A two-cell battery holder in a toy robot needs a floor to be screwed to, between two side plates whose inner faces are 25 mm apart. From the middle of this floor, the holder stands on two round feet, 5 mm across, at 14 mm to each side along the robot's frame, and each foot is held by a 2.3 × 4 mm tapping screw that passes 1.7 mm of plastic first. Steel angles, 0.5 mm thick, lie on the same face and tie it to the side plates with 2.3 × 3 mm screws, at 2.6 mm each way along and 7.4 mm each way across. No screw may come out underneath. The holder is 59.6 mm long and should hide the floor; with cells it weighs 53 g. Make 50,000 a year, for assembly by a child.

The screws reach 2.5 mm into the wood at the angles and 2.3 mm at the feet. Plywood of 2.5 mm gives them the most thread without a tip showing, and a flat rectangle with holes is quick laser work that needs no tool.

The width is 24.6 mm, which leaves 0.2 mm at each side plate, so it drops in without sanding and the angles do the locating. The length is 50 mm: the feet reach 16.5 mm from the middle, so they stand well inside it, and the 59.6 mm holder still covers both ends.

All six holes are 1.8 mm pilots for the 2.3 mm screws: four for the angles, 5.2 by 14.8 mm apart, and two on the centreline 28 mm apart. The pattern is symmetrical both ways and the holes go right through, so a child can lay the piece in any way up or round.

CAD program (OpenSCAD, mm):

```openscad
// Deck.

$fn = 96;

ply = 2.5;
pilot = 1.8;
deck_l = 50;
side_play = 0.5;  // between a side plate (here "battery plate") and the motor's own plate, which swings inside it
cut_play = 0.2;  // between the deck and each side plate
bracket_pitch = 5.2;
bracket_rows = [2.6, 7.6];
box_half = 9.5;
tray_screw_x = 14;
motor_plate_y = box_half + ply;  // outer faces
battery_plate_y = motor_plate_y + side_play + ply;
deck_w = 2 * (battery_plate_y - ply - cut_play);
deck_screw_y = battery_plate_y - bracket_rows[1];

linear_extrude(ply)
    difference() {
        square([deck_l, deck_w], center = true);
        for (x = [-1, 1] * bracket_pitch / 2, y = [-1, 1] * deck_screw_y)  // pilot holes
            translate([x, y]) circle(d = pilot);
        for (x = [-1, 1] * tray_screw_x)
            translate([x, 0]) circle(d = pilot);
    }
```
